A sensor post stands in front of a truck's steel chassis plate and needs two seats to hold it off. Datum is the plate's front face. The post is an aluminium section 120 wide and 40 deep, and its rear face must stand 38 mm in front of the datum. At each seat it has two 9 mm holes, 100 apart and level, for M8 bolts put in from the front; they reach 15 mm beyond the post. The seats are centred 635 and 712 mm above the floor, and the plate ends at 737. The post is 1.2 m tall with a laser scanner and a camera on top, so it must not sway. In hard braking each seat sees about 350 N, pushing or pulling. Indoor use. Quantity: 600 a year, two to a truck.

The 38 mm gap could be bridged by a folded bracket, but that would flex, and sway at the foot is magnified at the laser. I use a solid block instead: S355 flat bar of 50 x 40, sawn 130 long, milled on its front face to 38, drilled and tapped in a jig and welded to the plate. Flat bar is not stocked 38 thick, and its rolled thickness can be 1 mm out. With the seats only 77 mm apart, a difference of 1 mm between them would lean the post by about 16 mm at its top, so both are milled to the same size.

The block is 5 mm wider than the post at each end. Its 50 mm height brings the upper seat flush with the plate's top edge, so no fillet fits there, and the 27 mm between the two seats is too narrow for a torch to lean in 38 deep. Each seat is therefore welded down its two 50 mm ends. With a 4 mm throat that is 400 mm² of weld, and 350 N puts about 1 MPa on it.

The M8 threads are 22 deep for bolts that reach in 15, so a bolt never bottoms. The drill stops about 12 mm short of the back, and the plate behind needs no holes. At 350 N a seat the bolts are barely loaded; stiffness decides the size.

CAD program (CadQuery, mm):

```python
"""Post seat."""

import cadquery as cq

PITCH = {3: 0.5, 4: 0.7, 5: 0.8, 6: 1, 8: 1.25, 10: 1.5, 12: 1.75, 16: 2, 20: 2.5}

RAIL_D = 76
OUTER_X = -19
RAIL_FRONT = OUTER_X - RAIL_D / 2
WALL_T = 15
WALL_X = RAIL_FRONT - WALL_T
POST_X = -130
POST = (40, 120)
POST_BOLTS = 100
SEAT_W, SEAT_H, SEAT_TAP = 130, 50, 22


def blind(body, m, points, depth):
    """A blind tapped hole, with the tap drill three pitches deeper."""
    pitch = PITCH[m]
    return (
        body.faces(">Z")
        .workplane(origin=(0, 0, 0))
        .pushPoints(points)
        .cboreHole(m - pitch, m, depth, depth + 3 * pitch)
    )


SEAT_D = WALL_X - POST_X - POST[0] / 2


def make_post_seat():
    seat = cq.Workplane("XY").box(SEAT_W, SEAT_H, SEAT_D, centered=(True, True, False))
    return blind(seat, 8, [(-POST_BOLTS / 2, 0), (POST_BOLTS / 2, 0)], SEAT_TAP)


result = make_post_seat()
```
